A meat mixer's trough needs an end wall that also stands it on two feet. Measure from the mixing shaft's axis, 232 mm above the bench, and from the wall's inner face. The trough's U, 322.4 mm wide outside, butts on that face; its bottom lies 161.2 mm below the axis and its rim 215.5 mm above. A lid drops over the rim, with its edge 17.8 mm outward of the face. A bearing housing with a 48 mm spigot sits on the axis and brings 450 N of radial load. The M12 foot studs stand 6 mm outward of the face, 144 mm to each side, and their nuts carry the plate 21 mm above the bench. Machine and meat weigh up to 54 kg, shared by two such ends. It is washed daily with detergent; 1,500 a year.

One piece can be wall, rim, legs and foot flange if it is folded, which saves a separate stand. It is 2 mm 304 stainless, laser cut and bent on a brake.

The top turns outward by 16 mm, inside the lid's edge. Below the trough, from 168 mm under the axis, the sheet steps inward by 9 mm at 45°. It then drops as a leg and turns outward as the foot flange.

The step is there for the feet. With a straight leg, the foot bend would lie right at the stud, 6 mm from the inner face. Stepped in, the 13 mm holes stay about 4.5 mm clear of the bend and the nuts sit flat. The flange still ends 17 mm out, about level with the rim.

The housing's hole is 48.2 mm, so the spigot drops in for welding.

The part in CadQuery (millimetres):

```python
"""Idle end plate."""

import math

import cadquery as cq

TUB_L, TUB_R = 360, 160  # inside
AXIS_Z = 232  # rotor axis above the bench
RIM_H = 215.5  # top of the rim above the axis
RIM_L = 392
WRAP = 1.2
IDLE_T = 2
TUB_W = 2 * (TUB_R + WRAP)
JOGGLE_Z, LEG_X = 64, 173  # the legs step inward at 45 degrees, to this outer face
TOE_X, TOE_CORNER = 197, 8  # edge of the foot flange
FOOT_X, FOOT_Y, FOOT_HOLE = 186, 144, 13
FOOT_H = 21
BOSS_SPIGOT = 48
WELD_PLAY = 0.2


def end_plate_line(t):
    """Middle line of an end plate from rim to toe: outward from its inner face, and up from the axis."""
    mid, top, sole = t / 2, RIM_H - t / 2, FOOT_H + t / 2 - AXIS_Z
    knee, step = JOGGLE_Z - AXIS_Z, TUB_L / 2 + t - LEG_X
    return [((RIM_L - TUB_L) / 2, top), (mid, top), (mid, knee), (mid - step, knee - step), (mid - step, sole), (TOE_X - TUB_L / 2, sole)]


t = IDLE_T
bosses = [0]

# the two faces of the sheet, half a thickness either side of the middle line
miter = math.tan(math.radians(22.5))
shifts = [(0, 1), (-1, 1), (-1, miter), (-1, miter), (-1, -1), (0, -1)]
line = end_plate_line(t)
inner = [(x + a * t / 2, z + b * t / 2) for (x, z), (a, b) in zip(line, shifts)]
outer = [(x - a * t / 2, z - b * t / 2) for (x, z), (a, b) in zip(line, shifts)]

plate = cq.Workplane("XZ").polyline(inner + outer[::-1]).close().extrude(TUB_W / 2, both=True)

# bends: radius t inside, 2 * t outside
for radius, corners in (
    (2 * t, [inner[1], outer[2], inner[3], inner[4]]),
    (t, [outer[1], inner[2], outer[3], outer[4]]),
):
    bends = [plate.edges(cq.selectors.NearestToPointSelector((x, 0, z))).val() for x, z in corners]
    plate = plate.newObject(bends).fillet(radius)

plate = plate.edges("|Z").edges(">X").fillet(TOE_CORNER)

boss_holes = (
    cq.Workplane("YZ")
    .pushPoints([(0, z) for z in bosses])
    .circle((BOSS_SPIGOT + WELD_PLAY) / 2)
    .extrude(2 * t, both=True)
)
foot_holes = (
    cq.Workplane("XY", origin=(FOOT_X - TUB_L / 2, 0, FOOT_H - AXIS_Z))
    .rarray(1, 2 * FOOT_Y, 1, 2)
    .circle(FOOT_HOLE / 2)
    .extrude(2 * t, both=True)
)

result = plate.cut(boss_holes).cut(foot_holes)
```
